Above a survey drone's payload bay, a deck closes the equipment box and carries electronics. One per aircraft, 1,000 a year.

Positions in mm: x from the centre line, y forward from the front bulkhead's front face, z from that bulkhead's top edge, on which the deck lies.

- Side plates: inner faces at x ±80, 3 thick. Notches, open above and 3 deep, at y -135 to -75 and -26 to -6, each with 0.1 more at both ends as play. The plates' level tops end at y -195.
- Circuit board, 92 x 80, centred at y 5, underside z 7; four M3 screws at x ±26, y -30 and 12, reached only from above.
- Radio, 26 x 44, centred at x -46, y -106.
- Regulator, 24 x 44, centred at x 33, y -123.
- Wing tubes cross above at y -49 and -159; lowest point z 4.6.
- Every gram counts; the electronics weigh under 0.3 kg.

The load is light, and the deck's real work is to keep the box square. Laser-cut plywood does this at 3 mm, and leaves 1.6 mm under the lower wing tube.

Two tabs on each side drop into the side plates' notches. They locate the deck fore and aft without a fixture and give the glue more edge. Sideways, the deck's edges beside the tabs locate it between the plates' inner faces.

The board's four holes are 4 mm, sized for the barrels of M3 tee nuts pressed in from below. The screws can then be driven from above, with nobody holding a nut.

Much of what carries nothing is cut away: one window under the board, others beside it and round the radio and regulator, and two slots of 110 x 14 mm below the wing tubes. The radio and the regulator each keep a solid strip to stand on. Window corners are rounded so that cracks do not start there. The front end narrows to 104 mm.

The part in FreeCAD (millimetres):

```python
"""Deck. z = 0 is its underside; y = 0, as in the fuselage's frame, lies 40 ahead of the front bulkhead's front face.
The heights in BOARD_AT and WING_AT count from the landing pads, 146 below the deck's underside."""

import FreeCAD as App
import Part
from FreeCAD import Vector

PLY = 3
BAY_HALF = 80
BAY_FRONT = -43
DECK_REAR = -235
DECK_FRONT = -3
DECK_TABS = [(-175, -115), (-66, -46)]
DECK_WINDOWS = [(-17, 17, -72, -12), (38, 72, -74, -42), (-72, -38, -74, -42), (51, 73, -184, -103), (-68, 68, -228, -212)]  # x from, x to, y from, y to
BOARD_AT = (0, -35, 153)
BOARD_HOLES = [(x, y) for x in (-26, 26) for y in (-35, 7)]
WING_AT = App.Placement(Vector(0, 0, 151.5), App.Rotation(Vector(1, 0, 0), 3))
MAIN_SPAR = (-88, 15.5)  # y, z
REAR_SPAR = (-198, 15.5)


def both_halves(points):
    """An outline from its right half."""
    return points + [(-u, v) for u, v in reversed(points) if u]


def spot(place, *point):
    """A point of a placed piece, in the fuselage's frame."""
    return [round(v, 3) for v in place.multVec(Vector(*point))]


def spar_centre(spar):
    """(y, z) of a wing spar in the fuselage's frame."""
    return tuple(spot(WING_AT, 0, *spar)[1:])


def rounded_window(x0, x1, y0, y1, radius):
    """A block as thick as the deck, its upright edges rounded."""
    block = Part.makeBox(x1 - x0, y1 - y0, PLY, Vector(x0, y0, 0))
    return block.makeFillet(radius, [e for e in block.Edges if e.BoundBox.ZLength > PLY / 2])


def slot(y, length, width):
    """A block as thick as the deck with round ends, along x and centred on x = 0."""
    r = width / 2
    h = length / 2 - r
    wire = Part.Wire([
        Part.LineSegment(Vector(-h, y - r, 0), Vector(h, y - r, 0)).toShape(),
        Part.Arc(Vector(h, y - r, 0), Vector(h + r, y, 0), Vector(h, y + r, 0)).toShape(),
        Part.LineSegment(Vector(h, y + r, 0), Vector(-h, y + r, 0)).toShape(),
        Part.Arc(Vector(-h, y + r, 0), Vector(-h - r, y, 0), Vector(-h, y - r, 0)).toShape(),
    ])
    return Part.Face(wire).extrude(Vector(0, 0, PLY))


half = [(BAY_HALF, DECK_REAR)]
for rear, front in DECK_TABS:
    half += [(BAY_HALF, rear), (BAY_HALF + PLY, rear), (BAY_HALF + PLY, front), (BAY_HALF, front)]
outline = both_halves(half + [(BAY_HALF, BAY_FRONT + 10), (60, BAY_FRONT + 10), (52, DECK_FRONT)])
plate = Part.Face(Part.makePolygon([Vector(x, y, 0) for x, y in outline + outline[:1]])).extrude(Vector(0, 0, PLY))

for x, y in BOARD_HOLES:
    plate = plate.cut(Part.makeCylinder(2, PLY, Vector(BOARD_AT[0] + x, BOARD_AT[1] + y, 0)))
for window in DECK_WINDOWS:
    plate = plate.cut(rounded_window(*window, 6))
plate = plate.cut(rounded_window(-6 - 22, -6 + 22, -145 - 35, -145 + 35, 10))
for spar in (MAIN_SPAR, REAR_SPAR):
    plate = plate.cut(slot(spar_centre(spar)[0], 110, 14))

result = plate
Part.show(result)
```
